Design the part that carries two folding propeller blades on a drone's motor.

Datum: the rotor axis, on the motor's boss.

- The boss is flat and 48 mm across, with M5 threads at (±9, ±14). A centring head, 19.95 mm across, stands 3 mm high in its middle. Outside the boss, a disc that turns with it lies 2 mm lower.
- The blades swing on M8 button-head bolts at 36 mm to each side, heads toward the motor (14 mm across, 4.4 mm high). Their eyes are 40 mm across.
- Blade and washers need 14.7 mm between this part and a plate that closes the far side. The M5 screws pass through that plate too.
- Both blades must fold to the same side and stop at about 90°.
- Loads: 3.4 kN outward from each blade, 280 N of lift, 19 N m.
- Rain and spray.
- 1,200 a year.

The blades' pull, the spacing and the fold stop can all be met by one piece, milled from 6061-T6 plate.

An 8 mm plate, 108 mm long, carries the pivots. On it stands a post of 30 x 46 mm, 14.7 mm high. It sets the gap for the blades and takes the squeeze of the four M5 screws, and its flanks stop the folded blades. It stays 1 mm clear of the 40 mm eyes.

The bolt heads are 4.4 mm high with only 2 mm of room below. They sit in wells 3 mm deep, so they stand out 1.4 mm and clear the disc by 0.6 mm. That leaves 5 mm of plate under each head.

A 20 mm bore centres the hub on the motor's head. Above it the post is hollowed to 24 mm to save weight, which still leaves almost 2 mm beside the screw holes.

The model, in build123d:

```python
"""Hub. Z is the rotor axis, away from the motor; the face of the motor's boss lies at z = 119, not at 0."""

import math
from collections import namedtuple
from functools import cache
from build123d import *

X, Y, Z = Vector(1, 0, 0), Vector(0, 1, 0), Vector(0, 0, 1)
CUT = Mode.SUBTRACT
BELL_ROOF = 107
HUB_Z = 119
SHAFT_HEAD_D = 20
SHAFT_HEAD = 3
HUB_BOLTS = [(u, v) for u in (-9, 9) for v in (-14, 14)]
PIVOT_R = 36
PIVOT_D = 8
EYE_R = 20
EYE_HIGH = 12
WASHER = 1
HUB_PLATE = 8
POST_HALF = (15, 24)
BLADE_Z = HUB_Z + HUB_PLATE + WASHER + EYE_HIGH / 2
WAVE_GAP = 0.7
PIVOT_SINK = 3
POST_BORE = 24
POST_TOP = BLADE_Z + EYE_HIGH / 2 + WASHER + WAVE_GAP
PITCH = {2: 0.4, 2.5: 0.45, 3: 0.5, 4: 0.7, 5: 0.8, 6: 1, 8: 1.25, 10: 1.5}
CLEAR = {2: 2.4, 3: 3.4, 4: 4.5, 5: 5.5, 6: 6.6, 8: 8.2}


def facing(origin, z, x=None):
    return Plane(origin=origin, x_dir=x, z_dir=z).location


def outline(corners):
    """A sketch through corners (u, v) or (u, v, radius)."""
    twice_area = sum(a[0] * b[1] - a[1] * b[0] for a, b in zip(corners, [*corners[1:], corners[0]]))
    corners = corners if twice_area > 0 else corners[::-1]
    with BuildSketch(mode=Mode.PRIVATE) as sketch:
        Polygon(*(corner[:2] for corner in corners), align=None)
        for u, v, *radius in corners:
            if radius:
                fillet(sketch.vertices().sort_by_distance((u, v, 0))[0], radius[0])
    return sketch.sketch


def oblong(wide, high, radius, u=0, v=0):
    return [(u + a * wide / 2, v + b * high / 2, *([radius] if radius else [])) for a, b in ((-1, -1), (1, -1), (1, 1), (-1, 1))]


def prism(axis, corners, start, end, mode=Mode.ADD):
    """Extrudes an outline along "x" (corners are y, z), "y" (x, z) or "z" (x, y)."""
    sketch = outline(corners) if isinstance(corners, list) else corners
    plane, along = {"x": (Plane.YZ, X), "y": (Plane.XZ, Y), "z": (Plane.XY, Z)}[axis]
    extrude(Pos(along * start) * plane.location * sketch, amount=abs(end - start), dir=along * math.copysign(1, end - start), mode=mode)


def rod(start, along, d, length, mode=Mode.ADD, end_d=None):
    """A cylinder, or with end_d a cone."""
    with Locations(facing(start, along)):
        foot = (Align.CENTER, Align.CENTER, Align.MIN)
        Cone(d / 2, end_d / 2, length, align=foot, mode=mode) if end_d else Cylinder(d / 2, length, align=foot, mode=mode)


Hole = namedtuple("Hole", "kind at along d depth pitch")


def hole(at, along, d, depth, kind="drill"):
    """kind: drill, sunk (with a small countersink), ream, flat (a counterbore), or bore (milled, with a lead-in)."""
    return Hole(kind, Vector(at), Vector(along).normalized(), d, depth, 0)


def tap(at, along, d, depth, through=False, pitch=None):
    pitch = pitch or PITCH[d]
    return Hole("tap", Vector(at), Vector(along).normalized(), d, depth + 2.2 * pitch * through, pitch)


def clearing(holes, grip):
    """The clearance holes in a piece of thickness grip that is screwed on at these tapped holes."""
    return [hole(h.at - h.along * grip, h.along, CLEAR[h.d], grip + 0.5) for h in holes]


def drilled(builder, holes=()):
    """Sinks the holes, and gives the piece, which keeps them and its blank for the machines."""
    blank = builder.part
    for h in holes:
        rod(h.at, h.along, h.d, h.depth, CUT)
        if h.kind == "tap":
            rod(h.at, h.along, round(h.d - h.pitch + 0.01, 1), h.depth + 3 * h.pitch, CUT)
        if h.kind in ("bore", "sunk"):
            rod(h.at, h.along, h.d + 1.2, 0.6, CUT, end_d=h.d)
    piece = builder.part
    piece.blank, piece.holes, piece.profile = blank, list(holes), getattr(builder, "profile", None)
    return piece


HUB_TAPS = [tap((u, v, HUB_Z), -Z, 5, HUB_Z - BELL_ROOF, through=True) for u, v in HUB_BOLTS]
PIVOT_HOLES = [hole((side * PIVOT_R, 0, HUB_Z + HUB_PLATE), -Z, CLEAR[PIVOT_D], HUB_PLATE + 1) for side in (1, -1)]


def hub_outline():
    reach = PIVOT_R + EYE_R - 2
    return [(reach, -15, 12), (reach, 15, 12), (POST_HALF[0], POST_HALF[1], 4), (-POST_HALF[0], POST_HALF[1], 4), (-reach, 15, 12), (-reach, -15, 12),
            (-POST_HALF[0], -POST_HALF[1], 4), (POST_HALF[0], -POST_HALF[1], 4)]


@cache
def make_hub():
    """The post between the blades spaces the clamp plate, and stops the blades when they fold."""
    with BuildPart() as hub:
        prism("z", hub_outline(), HUB_Z, HUB_Z + HUB_PLATE)
        prism("z", oblong(2 * POST_HALF[0], 2 * POST_HALF[1] - 2, 2), HUB_Z + HUB_PLATE, POST_TOP)
        pilot = hole(Z * HUB_Z, Z, SHAFT_HEAD_D, SHAFT_HEAD + 1, "bore")
        wells = [hole((h.at.X, 0, HUB_Z), Z, 14.5, PIVOT_SINK, "flat") for h in PIVOT_HOLES]
        hollow = hole(Z * POST_TOP, -Z, POST_BORE, POST_TOP - HUB_Z - SHAFT_HEAD - 0.5, "flat")  # under the clamp plate
        return drilled(hub, clearing(HUB_TAPS, POST_TOP - HUB_Z) + PIVOT_HOLES + wells + [pilot, hollow])


result = make_hub()
```
